The saddle travels along a gantry's bridge and guides the upright ram.

Datum: bridge axis, saddle middle, back face. Heights in mm.
- Back: four size 25 blocks at ±125, heights ±78.
- Front: four size 20 blocks at ±55, heights -40 and 150; nut bracket at 55; ram stops at -37 and 147; switches at -65 and 175.
- Gearbox: 90 mm flange, pilot 80, screw circle 100, axis 130 to the left as seen from the front, height 2. Its pinion's middle lies 40 beyond the flange; the rack's middle lies 28 behind the back face.
- Bellows frames on the side edges, 180 from the middle. The bridge's shock absorbers meet them at height 78, 3 in front of the back face.
- Cable tower, 160 wide inside, screwed at heights 155, 190 and 272.
- Two switch leads and the ball nut's grease line, 4 mm each, pass through the plate above the nut bracket.
- Loads: 5 kN at a ram stop, 2.1 kN at the pinion, 3.5 kN from a shock absorber on a side edge (88 J over its stroke of 25 mm).
- It is accelerated constantly, so keep it light. 20 a year.

Nearly everything meets on two parallel faces, so this is a plate, milled from both sides. In 25 mm 6061 it weighs about 7 kg; steel would weigh nearly three times as much.

The lower part is 360 x 250 mm, enough for the four bridge blocks and the bellows frames on its edges. Above it rises a neck 160 mm wide, which fits inside the tower and takes its screws in its edges.

The gearbox decides the one deep pocket. To centre pinion on rack, its flange must sit 40 - 28 = 12 mm in front of the back face. The plate is therefore milled down to a 12 mm web there, with an 80 mm bored seat. On the full 25 mm the pinion would stand 13 mm too far out and meet only 9 mm of the rack's width.

Screws for the bridge blocks are sunk 7 mm from the front; those for the ram's blocks enter from behind. A 14 mm hole passes the switch leads and the grease line.

The model, in CadQuery:

```python
"""Saddle, lying on its back face. The origin is the brief's datum; seen from the front, x points right, y up and z out of the front face."""

import cadquery as cq


def grid(xs, ys):
    return [(x, y) for x in xs for y in ys]


def both(half, middle=0):
    return (middle - half, middle + half)


def corners(x, y):
    return grid(both(x), both(y))


PITCH = {3: 0.5, 4: 0.7, 5: 0.8, 6: 1, 8: 1.25, 10: 1.5, 12: 1.75, 16: 2}
CLEAR = {3: 3.4, 4: 4.5, 5: 5.5, 6: 6.6, 8: 9, 10: 11, 12: 13.5, 16: 18}
CORE = {3: 2.5, 4: 3.3, 5: 4.2, 6: 5, 8: 6.8, 10: 8.5, 12: 10.2, 16: 14}
COUNTERBORE = {4: 8, 5: 10, 6: 11, 8: 15}
LEAD_IN = 0.4
Z_STROKE, Z_UP = 1000, 270
TOP = 2000
GUIDE = {25: dict(w=23, h=22, waist=16.6, screw=6, hole=7, head=11, sink=9, top=40, gap=5.5, wide=48, long=84, steel=58, holes=corners(17.5, 17.5), deep=8),
         20: dict(w=20, h=17.5, waist=14.4, screw=5, hole=6, head=9.5, sink=8.5, top=30, gap=4.6, wide=44, long=77.5, steel=50.5, holes=corners(18, 16), deep=6)}
SEAT_T = 20
MODULE = 2
TEETH = 32
PINION_R = MODULE * TEETH / 2
RACK = 24
MESH = RACK - MODULE + PINION_R  # from the rack's back to the pinion's axis
Y_PINION = 130
TRIP = 2
Z_OVERRUN = 3
ABSORBER_OUT = 17
Z_ABSORBER_STROKE = 15
SWITCH_EYE = 23
SWITCH_SCREWS = both(8)
CARRIAGE_T = 15
CARRIAGE_Z = TOP + SEAT_T + GUIDE[25]["top"] + CARRIAGE_T / 2
BRIDGE_H = 250
BRIDGE_FOOT_T = 10
BRIDGE_Z = CARRIAGE_Z + CARRIAGE_T / 2 + BRIDGE_FOOT_T + BRIDGE_H / 2
Y_RAIL_Z, Y_RACK_Z = 78, -52  # from the bridge's middle
Y_FRAME_SCREWS = both(56)
GEARBOX = 90
GEARBOX_PILOT = 80
GEARBOX_CIRCLE = 100
SADDLE_HALF, SADDLE_T, SADDLE_LOW, SADDLE_TOP, Y_BLOCKS = 180, 25, 125, 290, both(125)
SADDLE_WEB = 12  # under the gearbox
RAM = (80, 160)
RAM_L = 1290
RAM_Z = 1850
Z_RAIL_Y, Z_BLOCKS = 55, both(95)
NUT_Z = RAM_Z + RAM_L / 2 + Z_UP - Z_STROKE / 2
BRACKET_SCREWS = corners(11, 11)
Z_STOP, Z_STOP_SCREWS = (48, 36, 38), corners(15, 9)
Z_STOP_Z = (RAM_L - Z_STROKE) / 2 - Z_OVERRUN - Z_ABSORBER_STROKE - ABSORBER_OUT - Z_STOP[1] / 2
Z_SWITCH = (RAM_L - Z_STROKE) / 2 - TRIP - SWITCH_EYE
TOWER_SCREWS = (2365, 2400, 2482)


def tap(part, points, size, depth):
    return part.pushPoints(points).cboreHole(CORE[size], size, depth, depth + 2 * PITCH[size])


neck, nut = RAM[1] / 2, NUT_Z - BRIDGE_Z
drive = (-Y_PINION, Y_RACK_Z + MESH)
half = [(SADDLE_HALF, -SADDLE_LOW), (SADDLE_HALF, SADDLE_LOW), (neck, SADDLE_LOW), (neck, SADDLE_TOP)]

plate = (
    cq.Workplane("XY")
    .polyline(half + [(-x, y) for x, y in reversed(half)])
    .close()
    .extrude(SADDLE_T)
    .edges("|Z")
    .fillet(9)
)

pocket = (
    cq.Workplane("XY", origin=(drive[0] - 20, drive[1], SADDLE_WEB))
    .rect(GEARBOX + 42, GEARBOX + 2)
    .extrude(SADDLE_T - SADDLE_WEB)
    .edges("|Z")
    .fillet(9)
)
plate = plate.cut(pocket)

# An H7 bore with its lead-in, and the gearbox screws around it.
plate = (
    plate.copyWorkplane(cq.Workplane("XY", origin=(drive[0], drive[1], SADDLE_WEB)))
    .pushPoints([(0, 0)])
    .cskHole(GEARBOX_PILOT, GEARBOX_PILOT + 2 * LEAD_IN, 90)
    .polarArray(GEARBOX_CIRCLE / 2, 45, 360, 4)
    .hole(CLEAR[6])
)

plate = (
    plate.copyWorkplane(cq.Workplane("XY", origin=(0, 0, SADDLE_T)))
    .pushPoints([(x + u, y + v) for x, y in grid(Y_BLOCKS, both(Y_RAIL_Z)) for u, v in GUIDE[25]["holes"]])
    .cboreHole(CLEAR[6], COUNTERBORE[6], 7)
    .pushPoints([(x + v, nut + y + u) for x, y in grid(both(Z_RAIL_Y), Z_BLOCKS) for u, v in GUIDE[20]["holes"]])
    .hole(CLEAR[5])
    .pushPoints([(x, nut + y) for x, y in BRACKET_SCREWS])
    .hole(CLEAR[6])
    .pushPoints([(u, y + v) for y in both(Z_STOP_Z, nut) for u, v in Z_STOP_SCREWS])
    .hole(CLEAR[6])
)
plate = tap(plate, grid(SWITCH_SCREWS, both(Z_SWITCH, nut)), 4, 11)
plate = plate.pushPoints([(0, nut + 42)]).hole(14)  # way for the Z switches' leads and the ball nut's grease line

for hand in (-1, 1):
    side = cq.Workplane(cq.Plane((hand * SADDLE_HALF, 0, SADDLE_T / 2), (0, 1, 0), (hand, 0, 0)))
    plate = tap(plate.copyWorkplane(side), grid(Y_FRAME_SCREWS, [0]), 5, 11)
    side = cq.Workplane(cq.Plane((hand * neck, -BRIDGE_Z, SADDLE_T / 2), (0, 1, 0), (hand, 0, 0)))
    plate = tap(plate.copyWorkplane(side), grid(TOWER_SCREWS, [0]), 6, 15)

result = plate
```
